The top of a drone's battery pack is also the rear half of the aircraft's back. Please design that top. z 0 is the upper edge of the hull's walls, y 0 lies 0.2 behind the rear edge of the canopy in front; mm.

The hull is 59.4 wide at y 0 and 51.6 at y 84, where the tail cap begins. The back's crest continues the canopy's, from z 14.1 down to 6.7. The canopy has a notch in its rear edge, 32.9 wide and 7.3 deep with rounded corners, which your part fills. The pack's case below stands 2 mm inside the hull's outline and is closed by your part: its walls, front and rear too, rise to the underside of your roof and are welded to it ultrasonically. They are 1.3 thick, and under the roof the front one's outer face stands at y 0.1.

A circuit board has its top at z 2.2 and holes of 2 mm at (±13, 27) and (±13, 54); hold it down and in place. At y 53 a light ring, 14.6 across with a flange of 16.4, passes through from below, its flange's top at z 7.8.

Owners lift the 145 g pack out by this part's edges, which they reach through a notch in each side wall of the hull, 32 wide at the top, 13 deep and centred on y 23. 50,000 a year.

This piece is seen from above and pulled by its edges, so I make it a plain ABS shell, 1.8 mm thick, with nothing that needs a side core. Its sides follow the hull's outline and so stand 2 mm outside the case. That overhang is what the fingers lift. The case then hangs from the weld. Two plain faces would melt unevenly and hold it poorly, so pointed ridges under the roof, about 0.4 mm high, meet the middle of the case's walls and melt first. They point straight down, stop short of the corners, and leave the case's rim plain. The lid sits 0.4 mm high until the weld lets it down.

A tongue 32.6 mm wide runs forward to y −7.4 and fills the canopy's notch with a 0.15 mm gap. Two shallow lines continue from the tongue's sides and fade toward the tail.

Four posts hang from the roof and press the board on to whatever carries it below. Each ends in a tapered peg of 1.95 mm that enters the board's hole, so closing the pack both places and clamps the board.

A 14.7 mm hole lets the light ring through. Round it, a boss reaches down to z 7.8 and gives the ring's flange a level seat under the sloping roof.

CAD program (CadQuery, mm):

```python
"""Pack lid. The upper edge of the hull's walls, z 0 in the brief, is z 72 here."""

import math
import cadquery as cq

WALL = 1.8
DRAFT = 1
SEAM_GAP = 0.15  # between covers
SEAM_Z = 72  # hull to canopy and pack lid
SHOULDER, WAIST, TAIL = (-23, 40.6), (-6, 30), (84, 25.8)
LID_Y = 0  # canopy to pack lid
TONGUE_HALF, TONGUE_Y, TONGUE_R = 16.3, -7.4, 4.5
SPINE_END = 72
BACK_MIDDLE = [(-23, 86.3, 24, 75), (-6, 86.3, 24.2, 77.5)]
BACK_REAR = [BACK_MIDDLE[-1], (23, 85.5, 23.8, 77), (55, 82.7, 22.8, 75.9), (90, 77.9, 21.8, 73.9)]
SKIRT_SLOPE = math.tan(math.radians(2))
BUTTON_Y = 53
RING_D = 14.6
SWITCH_H = 4.3
BUTTON_FLANGE, BUTTON_PLAY, RING_FLANGE = (12.4, 0.95), 0.35, (16.4, 0.9)  # diameter and thickness
PACK_BOARD = dict(z=73, t=1.2, pegs=[(13, 27), (13, 54)], hole=2)  # the circuit board; z is its underside
PACK_WALL, PACK_INSET = 1.3, WALL + 0.2  # the case's wall, and how far it stands inside the hull's outline
RIDGE_H = 0.4  # melts in the weld to the case


def both(half):
    """A whole outline, or a pattern, from its +x half."""
    return [*half, *((-p[0], *p[1:]) for p in reversed(half))]


def between(rows, u, column=1):
    """The value at u on straight lines through the rows."""
    a, b = next(((a, b) for a, b in zip(rows, rows[1:]) if u <= b[0]), rows[-2:])
    return a[column] + (b[column] - a[column]) * (u - a[0]) / (b[0] - a[0])


def section(corners, y):
    """A closed wire through corners (x, z), square to the y axis."""
    return cq.Wire.makePolygon([cq.Vector(x, y, z) for x, z in corners], close=True)


def lofted(sections, ruled=True):
    """A solid through sections."""
    return cq.Workplane(obj=cq.Solid.makeLoft(sections, ruled))


def post(d, start, end, draft=DRAFT, at=(0, 0)):
    """A round boss or core pin from start to end along z. It is d across at start and narrows by the draft."""
    length = abs(end - start)
    end_r = d / 2 - length * math.tan(math.radians(draft))
    return cq.Workplane(obj=cq.Solid.makeCone(d / 2, end_r, length, cq.Vector(*at, start), cq.Vector(0, 0, end - start)))


def half_width(y):
    return between([SHOULDER, WAIST, TAIL], y)


def crest(y):
    return between(BACK_REAR, y)


def roof_corners(y, top, flat, eave):
    return [(half_width(y) - (eave - SEAM_Z) * SKIRT_SLOPE, eave, 1.8), (flat, top, 2.6)]


def back_section(row, inset):
    """The back's outline at one row, with rounded corners, moved inward by the inset."""
    low = 6
    y = row[0]
    corners = both([(half_width(y) + low * SKIRT_SLOPE, SEAM_Z - low, 0), *roof_corners(*row)])
    points = [cq.Vector(u, v, 0) for u, v, _ in corners]
    wire = cq.Workplane("XZ", origin=(0, y, 0))
    for k, (_, _, r) in enumerate(corners):
        p = points[k]
        into = (p - points[k - 1]).normalized()
        out = (points[(k + 1) % len(points)] - p).normalized()
        p = p - (into + out).cross(cq.Vector(0, 0, 1)) * (inset / (1 + into.dot(out)))
        if r:
            r = max(r - inset, 0.2)
            turn = into.getAngle(out)
            lead = r * math.tan(turn / 2)
            start, end = p - into * lead, p + out * lead
            middle = p + (out - into).normalized() * (r / math.cos(turn / 2) - r)
            wire = wire.lineTo(start.x, start.y).threePointArc((middle.x, middle.y), (end.x, end.y))
        elif k == 0:
            wire = wire.moveTo(p.x, p.y)
        else:
            wire = wire.lineTo(p.x, p.y)
    return wire.close().val()


def back(inset=0):
    """The faceted back over the lid, reaching a little below the seam; with an inset, the room under it."""
    middle = lofted([back_section(r, inset) for r in BACK_MIDDLE])
    rear = lofted([back_section(r, inset) for r in BACK_REAR], ruled=False)
    return middle.union(rear)


def weld_ridges():
    """Pointed ridges under the roof, over the middle of the case's four walls; they stop short of its corners."""
    ridges, sections = [], []
    for y in (LID_Y + 0.75, TAIL[0] - PACK_INSET - 0.6):  # front and rear wall
        z = crest(y) - WALL + 0.15  # the smooth roof rises that much above the straight lines of crest()
        ridges.append(
            cq.Workplane("YZ")
            .polyline([(y, z - RIDGE_H), (y + 0.4, z + 0.3), (y - 0.4, z + 0.3)])
            .close()
            .extrude(20, both=True)
        )
    for y, top, flat, eave in BACK_REAR:  # side walls, under the roof's steep flanks
        x, edge = half_width(y) - PACK_INSET - PACK_WALL / 2, roof_corners(y, top, flat, eave)[0][0]
        slope = (top - eave) / (edge - flat)
        z = eave + (edge - x) * slope - WALL * math.hypot(1, slope)
        sections.append(section([(x, z - RIDGE_H), (x + 0.35, z + 0.8), (x - 0.35, z + 0.8)], y))
    limits = cq.Workplane(origin=(0, 4, 0)).box(200, 78 - 4, 200, centered=(True, False, True))
    side = lofted(sections, ruled=False).intersect(limits)
    return [*ridges, side, side.mirror("YZ")]


board_top = PACK_BOARD["z"] + PACK_BOARD["t"]
BUTTON_FLANGE_Z = board_top + SWITCH_H  # a power button inside the light ring rests on a switch on the board
RING_SEAT_Z = BUTTON_FLANGE_Z + BUTTON_FLANGE[1] + BUTTON_PLAY

# The lid's share of the back, with the tongue at its front
tongue = (
    cq.Workplane(origin=(0, (TONGUE_Y + 20) / 2, 80))
    .rect(2 * TONGUE_HALF, 20 - TONGUE_Y)
    .extrude(15)
    .edges("|Z")
    .fillet(TONGUE_R)
)
share = (
    cq.Workplane(origin=(0, LID_Y, SEAM_Z))
    .box(200, TAIL[0] - SEAM_GAP - LID_Y, 95 - SEAM_Z, centered=(True, False, False))
    .union(tongue)
)
lid = back().cut(back(WALL)).intersect(share)

# seat for the light ring
inside = post(RING_FLANGE[0] + 0.8, RING_SEAT_Z, 90, draft=-DRAFT, at=(0, BUTTON_Y))
for peg in both(PACK_BOARD["pegs"]):  # posts hold the board down, and their pegs place it
    inside = inside.union(post(PACK_BOARD["hole"] + 0.8, board_top, 90, draft=-0.6, at=peg))
    inside = inside.union(post(PACK_BOARD["hole"] - 0.05, board_top, PACK_BOARD["z"] + 0.2, draft=5, at=peg))
lid = lid.union(inside.intersect(back(WALL / 2)))

for ridge in weld_ridges():
    lid = lid.union(ridge)

# The two lines beside the spine, which fade toward the tail
rows = ((LID_Y - 1, 0.5), (23, 0.45), (39, 0.25), (55, 0.3), (SPINE_END, -0.2))
line = lofted([
    section([
        (TONGUE_HALF - 0.15, crest(y) - deep),
        (TONGUE_HALF + 0.15, crest(y) - deep),
        (TONGUE_HALF + 1.3, crest(y) - deep + 1.2),
        (TONGUE_HALF - 0.5, crest(y) - deep + 1.2),
    ], y)
    for y, deep in rows
])
lid = lid.cut(line).cut(line.mirror("YZ"))

ring_hole = cq.Workplane(origin=(0, BUTTON_Y, 78)).circle((RING_D + 0.1) / 2).extrude(90 - 78)
lid = lid.cut(ring_hole)

result = lid
```
